This is the middle section of an underwater vehicle's dry hull. It holds the electronics and takes the connectors of the outside cables. One a year; fresh or pool water to 10 m (0.1 MPa); up to 85 W of heat inside.

Datum: hull axis and fore face; aft face at 295 mm.
- Front hull butts on the fore face: eight-sided, 180 across flats, flats 116 wide.
- The clear hull's collar butts on the aft face: 212 diameter, 188 bore, round the aft bulkhead's flange.
- Bulkheads plug both ends: 163.85 diameter, 17 deep fore, 16 aft, with O-rings. The fore one has no flange and needs a stop. Its key, 8 diameter and 6 long, sits 76.8 above the axis.
- Racks slide in through a 156 mm circle.
- Each side: seven M12 x 1 connectors, 25 apart from 78, 12 below the axis; one M20 x 1.5 at 254, 14 above.
- Frame: three M6 screws a side at 23, 88 and 275, 41 below the axis.
- Sensor box on top: M4 at ±36, 61 and 161; 20 mm cable way at 151.
- Draw latches top and bottom, M3: at the fore end ±6 across, 8.5 from the face; at the aft end on the centre line, 11 and 21 from the face.
- Dowels, 4 diameter, pressed 8 deep into this part: one to the front hull and one to the collar, each 50 to starboard (-x) and 85.5 above the axis; one to the aft bulkhead, 44 to starboard and 76 above.

The hull needs round seal bores, flat seats for connectors and a path for heat. I bore it from heavy 6061-T6 tube, then mill the eight sides.

Each end has a 164 mm seal bore, 17 deep, with a ramped mouth for the O-rings, then a land, then a 168 mm room. The fore land is the bulkhead's stop. It is 157 mm, which still passes the racks and gives the key's notch 2.3 mm of hold. The notch stays 1.1 mm inside the seal bore, so the rings never cross it.

Seven slots in each bevel, 4 wide and 15 deep, add wetted surface and take off 28 x 60 mm² x 295 mm, or 1.3 kg. The wall under them is 5.65 mm: 0.1 x 84 / 5.65 = 1.5 MPa.

The M6 frame threads sit low on the sides, where the wall is about 15 mm, so they stay blind. Latch threads sit over the seal bore and lands, where it is at least 8 mm. Dowel holes set the angle of the neighbours, and two slots at the aft end let a screwdriver start the joint.

The part in CadQuery (millimetres):

```python
"""Centre hull."""

import math
import cadquery as cq

AFT = (0, 1, 0)
FORE = (0, -1, 0)
UP = (0, 0, 1)
SIDES = (1, -1)
PITCH = {3: 0.5, 4: 0.7, 5: 0.8, 6: 1.0}


def grid(xs, ys, zs):
    return [(x, y, z) for x in xs for y in ys for z in zs]


def both(half, middle=0):
    return middle + half, middle - half


HULL, DECK = 180, 116
BEVEL = (HULL + DECK) / 2 / math.sqrt(2)
MID_FRONT = -18
MID_AFT = 277
MID_LENGTH = MID_AFT - MID_FRONT
FIN_SLOTS, FIN_PITCH, FIN_SLOT = 7, 6, 4
FIN_DEPTH = 15
SEAL_BORE, LAND_BORE, ROOM_BORE = 164, 160, 168
SEAL_DEPTH, LAND_END = 17, 27
KEYED_LAND = 157  # the centre hull's fore land, which has the notch for the racks' key
SEAL_RAMP = (1.1, 3.2)  # a seal bore's mouth is 1 mm wider than its rings
DOWEL_IN = 8
DOWEL_SEAT = 3.98
HULL_DOWEL, RACK_DOWEL = (-50, 85.5), (-44, 76)
KEY_Z = 76.8
KEY_NOTCH = 8.2
PRY = (12, 5, 2)
PRY_X = 48
PRY_DEPTH = 5
LATCH_HOLES = (11, 21)
KEEPER_HOLE = 8.5
KEEPER_SPAN = 6
M3_BLIND = 5.3  # thread depth that leaves the hull tight
BOX_Y = 93
BOX_FLOOR = 5
BOX_BOLTS = grid(both(36), both(50), [BOX_FLOOR])
BOX_LEAD, BOX_LEAD_D = 40, 20  # way for the attitude sensor's cable
PLUG_THREAD = 12
PLUG_Z = -12
PLUG_Y = [60 + 25 * k for k in range(7)]
POWER_THREAD = 20
POWER_Y = 236
POWER_Z = 14
SPACER_Y = (5, 70, 257)
SPACER_Z = -41
SPACER_THREAD = 11.5


def drill(body, points, way, d, depth):
    """Holes into a face that looks along way."""
    inward = cq.Vector(*way) * -1
    holes = [cq.Solid.makeCylinder(d / 2, depth, cq.Vector(*p), inward) for p in points]
    return body.cut(cq.Workplane("XY").newObject(holes))


def core_depth(m, depth):
    return round(depth + 1.5 * PITCH[m] + 0.1, 1)


def tap(body, points, way, m, depth):
    """Blind threads, with the tap drill running on beyond them."""
    body = drill(body, points, way, m, depth)
    return drill(body, points, way, m - PITCH[m], core_depth(m, depth))


def mouth(bore, y, way, lead, length):
    """The lead-in of a bore."""
    return [(bore / 2 + lead, y), (bore / 2, y + way * length)]


def dowel_at(y, place=HULL_DOWEL):
    return [(place[0], y, place[1])]


def pry_slots(body, ends):
    width, height, corner = PRY
    for s in SIDES:
        for y in ends:
            slot = (
                cq.Workplane("XY", origin=(s * PRY_X, y, s * HULL / 2))
                .rect(width, height)
                .extrude(-s * PRY_DEPTH)
                .edges("|Z")
                .fillet(corner)
            )
            body = body.cut(slot)
    return body


def latch_holes(joint, way, z):
    return [(0, joint + way * u, z) for u in LATCH_HOLES]


def keeper_holes(joint, way, z):
    return grid(both(KEEPER_SPAN), [joint + way * KEEPER_HOLE], [z])


def hull_bore(end, way, land=LAND_BORE):
    """A hull section's bore from one end inward: seal bore, shoulder, land, and the step out to the room."""
    steps = ((SEAL_BORE, SEAL_DEPTH), (land, SEAL_DEPTH), (land, LAND_END), (ROOM_BORE, LAND_END))
    return mouth(SEAL_BORE, end, way, *SEAL_RAMP) + [(d / 2, end + way * y) for d, y in steps]


def hull_shell(length, fore_land=LAND_BORE):
    shell = (
        cq.Workplane("XZ")
        .rect(HULL, HULL)
        .extrude(-length)
        .edges("|Y")
        .chamfer((HULL - DECK) / 2)
    )
    fins = (
        cq.Workplane("XZ")
        .center(BEVEL, 0)
        .rarray(1, FIN_PITCH, 1, FIN_SLOTS)
        .rect(2 * FIN_DEPTH, FIN_SLOT)
        .extrude(-length)
    )
    for angle in (45, 135, 225, 315):
        shell = shell.cut(fins.rotate((0, 0, 0), (0, 1, 0), angle))
    bore = (
        cq.Workplane("XY")
        .polyline([(0, 0), *hull_bore(0, 1, fore_land), *hull_bore(length, -1)[::-1], (0, length)])
        .close()
        .revolve(360, (0, 0, 0), (0, 1, 0))
    )
    return shell.cut(bore)


DECK_BOLTS = [(x, y + BOX_Y - MID_FRONT, HULL / 2) for x, y, _ in BOX_BOLTS]
DECK_LEAD, DECK_THREAD = [(0, BOX_Y + BOX_LEAD - MID_FRONT, HULL / 2)], 8.2


def centre_hull_latches(s):
    return keeper_holes(0, 1, s * HULL / 2) + latch_holes(MID_LENGTH, -1, s * HULL / 2)


def plug_holes(s):
    return grid([s * HULL / 2], [y - MID_FRONT for y in PLUG_Y], [PLUG_Z])


def power_hole(s):
    return [(s * HULL / 2, POWER_Y - MID_FRONT, POWER_Z)]


def spacer_holes(s):
    return grid([s * HULL / 2], [y - MID_FRONT for y in SPACER_Y], [SPACER_Z])


KEY_AT = [(0, SEAL_DEPTH, KEY_Z)]
AFT_DOWELS = dowel_at(MID_LENGTH) + dowel_at(MID_LENGTH, RACK_DOWEL)

hull = hull_shell(MID_LENGTH, KEYED_LAND)
hull = drill(hull, KEY_AT, FORE, KEY_NOTCH, LAND_END - SEAL_DEPTH)
hull = pry_slots(hull, [MID_LENGTH])
hull = drill(hull, dowel_at(0), FORE, DOWEL_SEAT, DOWEL_IN)
hull = drill(hull, AFT_DOWELS, AFT, DOWEL_SEAT, DOWEL_IN)
hull = tap(hull, DECK_BOLTS, UP, 4, DECK_THREAD)
hull = drill(hull, DECK_LEAD, UP, BOX_LEAD_D, HULL / 4)
for s in SIDES:
    hull = tap(hull, centre_hull_latches(s), (0, 0, s), 3, M3_BLIND)
    hull = drill(hull, plug_holes(s), (s, 0, 0), PLUG_THREAD, HULL / 4)
    hull = drill(hull, power_hole(s), (s, 0, 0), POWER_THREAD, HULL / 4)
    hull = tap(hull, spacer_holes(s), (s, 0, 0), 6, SPACER_THREAD)

result = hull
```
